Design the removable frame under a robot vacuum's brush roller. Owners take it off by hand. Datum: middle of the roller's axis; x left, y rearward, z up, in mm.

Roller: radius 20, x ±79. It must reach 0.5 into the floor.

Housing: x −84 to 92, walls at y ±23.5, underside at z −14.5. A dirt duct opens downward at x ±28, y 6 to 32. Ledges with their tops at z 0 stand at x ±(65 to 75), y −25.3 to −23.5, and at x ±(67 to 77), y 29.7 to 32.5.

Bearing cap: 14 across, slips into the housing's notch from below; its end is at x 93.5 and must be kept there.

The housing swings about y 50, z 0, from 1.4° up to 7.5° down. The robot's belly is at z −12.5 with the housing level; no front edge may hang below it. Chassis ribs at x ±45 end the rise. Sills hit with up to 35 N.

60,000 a year.

Owners will do this weekly, so I want no screws and no loose parts. Two rigid hooks hang on the front ledges. At the rear the barbs of two spring arms catch over the other ledges and let go when pressed forward. Each arm is 2.2 mm thick, with its barb 23 mm from the root. Bending it 0.8 mm strains it 3 × 2.2 × 0.8 / (2 × 23²) = 0.5%, which ABS takes for years.

The plate is 2 mm thick, with a mouth at x ±80, and closes the duct behind it. Two runners of 19.5 mm radius ride on the floor, which lets the roller reach in by 0.5 mm.

The front rises at 43° as a skid, so a sill lifts the housing. Its nose, at y −30.3, sinks 10.5 mm at full drop, and even its lower corner then stays just inside the belly. It also meets the ribs that end the rise. A cradle and an upright tab hold the bearing cap. Openings under the front hooks let the mould form them without slides.

The part in build123d (millimetres):

```python
"""Roller guard. Two rigid hooks hang its front on the housing; behind, two spring arms latch it, and let go when they are pressed forward.
It holds the bearing cap in, and rides on the floor on two runners. Its front is a skid, whose nose ends the float's rise.
Here z counts from 24 below the roller's axis, so the axis lies at z 24; x and y are the brief's."""

import math
from build123d import *

WALL = 2.0
DRAFT = 0.6
SHUT = 3
ROLLER_Z = 24
CORE_HALF = 79
RUNNER_R = 19.5
TUNNEL_R, TUNNEL_X, MOUTH_Z = 23.5, (-84, 92), 9.5
CHIMNEY = (-28, 28, 6, 32)
CATCH_X = 70
CATCH = 1.8
HOOK_W = 10
BARB = 0.8
SKID_KNEE, SKID_SLOPE, NOSE, GATE_Y = -14, 43, (-30.3, 23.3), -20.5  # the guard's front rides over sills, keeps its nose inside the belly when it has sunk, and lets dirt in 6 over the floor
FRONT_HOOK_LOW = 18.4
LATCH_ARM, LATCH_ARM_TOP, KEEPER = (48, 75, 27.3, 29.5), 15.5, (67, 77, 29.7, 32.5)  # the guard's spring arms and the bars that they catch on
BARB_X, BARB_W = 71, 7.4  # the barbs on those arms
CAP_D = 14
SIDES = (1, -1)
CUT = Mode.SUBTRACT


def polar(r, angle, centre=(0, 0)):
    return (centre[0] + r * math.cos(math.radians(angle)), centre[1] + r * math.sin(math.radians(angle)))


def rise(run, angle):
    return run * math.tan(math.radians(angle))


def discs(d, *centres):
    with BuildSketch() as sketch:
        with Locations(*(centres or [(0, 0)])):
            Circle(d / 2)
    return sketch.sketch


def block(x0, x1, y0, y1, r=0, grow=0):
    with BuildSketch() as sketch:
        with Locations(((x0 + x1) / 2, (y0 + y1) / 2)):
            size = (abs(x1 - x0) + 2 * grow, abs(y1 - y0) + 2 * grow)
            RectangleRounded(*size, r) if r else Rectangle(*size)
    return sketch.sketch


def plate(w, h, at=(0, 0), r=0):
    return block(at[0] - w / 2, at[0] + w / 2, at[1] - h / 2, at[1] + h / 2, r)


def outline(*corners):
    """A polygon; a corner's third number is its radius."""
    points = [c[:2] for c in corners]
    turn = sum(a[0] * b[1] - a[1] * b[0] for a, b in zip(points, points[1:] + points[:1]))
    with BuildSketch() as sketch:
        Polygon(*(points if turn > 0 else points[::-1]), align=None)
        for x, y, r in (c for c in corners if len(c) == 3):
            fillet(sketch.vertices().sort_by_distance((x, y, 0))[0], r)
    return sketch.sketch


def mirrored(sketch):
    """The sketch with its mirror image across the robot's middle."""
    return Sketch([*sketch.faces(), *(f.mirror(Plane.YZ) for f in sketch.faces())])


def pad(sketch, start, end, draft=DRAFT, on=Plane.XY, mode=Mode.ADD):
    """Extrudes a sketch from one level to another, narrowing by the draft."""
    way = on.z_dir * math.copysign(1, end - start)
    faces = [on.offset(start) * face for face in sketch.faces()]
    extrude([f if f.normal_at().dot(way) > 0 else -f for f in faces], amount=abs(end - start), dir=way, taper=draft, mode=mode)


def pocket(sketch, start, end, draft=DRAFT, on=Plane.XY):
    pad(sketch, start, end, draft, on, CUT)


ACROSS = Plane.YZ  # sketches in (y, z), levels in x


def under_skid(knee, level, *r):
    """The wedge under a face that rises forward from its knee, which may be rounded."""
    top = polar(22, 180 - SKID_SLOPE, (knee, level))
    return outline((0, level - 1), (0, level), (knee, level, *r), top, (top[0], level - 1))


def over_guard():
    """The section of the room above the guard's plate."""
    crest = SKID_KNEE - (NOSE[1] - MOUTH_Z) / rise(1, SKID_SLOPE)
    return outline((SKID_KNEE, MOUTH_Z), (crest, NOSE[1]), (-80, NOSE[1]), (-80, 80), (80, 80), (80, MOUTH_Z))


def tongue_windows(reach=0.4):
    """The openings through which the mould reaches the barbs of the guard's front hooks."""
    return mirrored(block(CATCH_X - HOOK_W / 2, CATCH_X + HOOK_W / 2, -TUNNEL_R - CATCH - reach, -TUNNEL_R + 0.4))


(x0, x1), (root, tip, front, back) = TUNNEL_X, LATCH_ARM
low, ledge, catch = MOUTH_Z - WALL, -TUNNEL_R - CATCH - 0.15, ROLLER_Z + 0.1
tongue = outline((ledge - 0.1, FRONT_HOOK_LOW), (ledge, catch), (-TUNNEL_R - 0.15, catch), (-TUNNEL_R - 0.15, catch + 1), (ledge, catch + 2.6), (ledge - 2.4, catch + 2.6), (ledge - 2.7, FRONT_HOOK_LOW + 2.5))
barb = outline((front + 0.1, LATCH_ARM_TOP), (back - 0.1, LATCH_ARM_TOP), (back - 0.2, catch), (KEEPER[2] + BARB, catch), (KEEPER[2] + BARB, catch + 0.6), (back - 0.7, catch + 3.6), (front + 0.25, catch + 3.6))
lug = outline((TUNNEL_R + 0.3, MOUTH_Z), (TUNNEL_R + 3.5, MOUTH_Z), (TUNNEL_R + 3.3, MOUTH_Z + 2.5), (TUNNEL_R + 1.3, MOUTH_Z + 2.5))
with BuildPart() as guard:
    pad(block(x0, x1 + 5, NOSE[0], back, 3) + block(*CHIMNEY, 3, 0.5), NOSE[1], low)
    pocket(over_guard(), x0, x1 + 5, 0, ACROSS)
    pocket(under_skid(SKID_KNEE - 0.6, low, 11), x0, x1 + 5, 0, ACROSS)
    pocket(block(-CORE_HALF - 1, CORE_HALF + 1, GATE_Y, 15, 2) + tongue_windows(), low, NOSE[1])
    pocket(mirrored(block(root, tip + 1.5, front - 2.3, back + 1)), MOUTH_Z, low, 0)
    pad(mirrored(block(root - 8, tip, front, back)), low, LATCH_ARM_TOP)
    for s in SIDES:
        for section, middle, wide in ((tongue, CATCH_X, HOOK_W), (barb, BARB_X, BARB_W)):
            with BuildPart():
                pad(section, s * (middle - wide), s * (middle + wide), 0, ACROSS)
                pad(plate(wide, 100, (s * middle, 0)), LATCH_ARM_TOP, catch + 4, SHUT, mode=Mode.INTERSECT)
        pad(discs(2 * RUNNER_R, (0, ROLLER_Z)) & block(-20, 20, 0, low), s * (CORE_HALF + 2), s * (CORE_HALF + 4.5), 0, ACROSS)
        pad(lug, s * (CORE_HALF + 1), s * (CORE_HALF + 3), 0, ACROSS)  # behind the housing's wall
    pad(block(x1 - 2.2, x1 + 0.2, -2, 4), MOUTH_Z, ROLLER_Z - 4)
    pocket(discs(CAP_D + 0.3, (0, ROLLER_Z)), x1 - 3, x1 + 1, 0, ACROSS)
    pad(block(x1 + 1.6, x1 + 4, -6, 6), MOUTH_Z, ROLLER_Z + 4)
    pad(Sketch([plate(1.5, 3, (x, 16)).face() for x in (x0 + 2.8, x1 - 2.8)]), MOUTH_Z, MOUTH_Z + 2.5)  # lugs inside the housing's ends

result = guard.part
```
